- Closes a small air-treatment box that rides on a robot's forearm. It also steadies a conduit that crosses over the box.
- Datum: X from the lid's rear limit, Y from the box's middle, Z from its underside.
- Tray: two side walls, 200 apart outside, from X 2 to 388 and 101 high. Its ends have only lips, 28 high and 188 wide, with outer faces at X 2 and 388. Each lip has 3.3 mm holes for tapping screws at Y ±70, Z 18.
- Two conduit holders stand on top, at (35, 35) heading −60° and (58, −60) heading −95°. Each has two M6 screws 56 apart, square to its heading.
- An 8 mm air hose leaves the rear at Y 20, Z 58, in a grommet for a 14 mm hole. A spare 14 mm opening is wanted in front, at Y 35, Z 48; a blind grommet closes it until it is used.
- Swarf and dust outside; frequent jerks.
- 200 yearly.

The tray already has its sides, so the lid needs only a top and two ends. That makes a plain U from one 2 mm DC01 blank, with two bends and no welding. It is laser-cut, bent and powder coated.

It measures 390 × 200 mm and 103 high. The top lies on the side walls, and the ends reach down outside the lips to the tray's underside. At the lips, dust would have to climb past that overlap. Along the walls there is no overlap: the top only lies on their 2 mm edges and the ends only butt on their upright ones, so without a seal dust and fine swarf would get in over 386 mm a side and about 100 mm at each corner. The lid therefore closes on a strip of soft self-adhesive closed-cell foam, 10 × 10 mm, stuck to the inside of each wall along its top edge and down both upright ones, 1 mm proud of the edge, so that the lid squeezes it by 1 mm. At the bottom the strip runs on behind the lips to the floor, as they stop 4 mm short of the walls. A box takes about 1.2 m of it. The lid's ends are sprung apart by hand as it goes down, so that they don't roll the foam up. Four 4.5 mm holes, low in the ends, meet the lips' pilot holes, so the screws can be reached from front and rear.

The conduit holders get 6.6 mm holes for screws with nuts beneath, as 2 mm of sheet is too thin for an M6 thread that is shaken. Both 14 mm grommet holes are in the flat ends, well away from the bends.

The part in CadQuery (millimetres):

```python
"""Front box lid. The brief's datum lies at X 390, Y 0, Z 102 here."""

import cadquery as cq

CLEAR = {4: 4.5, 6: 6.6}  # ISO 273 medium

HOLDER_SPAN = 56  # of the holder's screws
SADDLE_TOP = 96
BOX_SHEET = 2
FRONT_BOX = ((390, 780), 100, (SADDLE_TOP + 6, 205))
BLIND_GROMMET = (35, 150)
BOX_GROMMET, GROMMET_HOLE = (20, 160), 14
BOX_HOLDERS = [((425, 35), -60), ((448, -60), -95)]  # place, heading

(back, front), half, (low, top) = FRONT_BOX

# Bent sheet: the inside radius is one thickness
inside = (
    cq.Workplane("XY", origin=(back + BOX_SHEET, 0, low))
    .box(front - back - 2 * BOX_SHEET, 2 * half, top - low - BOX_SHEET, centered=(False, True, False))
    .edges("|Y and >Z")
    .fillet(BOX_SHEET)
)
lid = (
    cq.Workplane("XY", origin=(back, 0, low))
    .box(front - back, 2 * half, top - low, centered=(False, True, False))
    .edges("|Y and >Z")
    .fillet(2 * BOX_SHEET)
    .cut(inside)
)

# Two holes low in each end
lid = lid.cut(
    cq.Workplane("YZ", origin=(back, 0, low + 18))
    .rarray(2 * (half - 30), 1, 2, 1)
    .circle(CLEAR[4] / 2)
    .extrude(front - back)
)

# Conduit holders on the top
for (x, y), heading in BOX_HOLDERS:
    lid = lid.cut(
        cq.Workplane("XY", origin=(x, y, top - BOX_SHEET))
        .polarArray(HOLDER_SPAN / 2, heading + 90, 360, 2)
        .circle(CLEAR[6] / 2)
        .extrude(BOX_SHEET)
    )

# Grommets, one in each end
for x, (y, z) in ((front - BOX_SHEET, BLIND_GROMMET), (back, BOX_GROMMET)):
    lid = lid.cut(cq.Workplane("YZ", origin=(x, y, z)).circle(GROMMET_HOLE / 2).extrude(BOX_SHEET))

# It closes on foam strips, 10 x 10, stuck inside the tray's side walls and 1 mm proud of their edges
result = lid
```
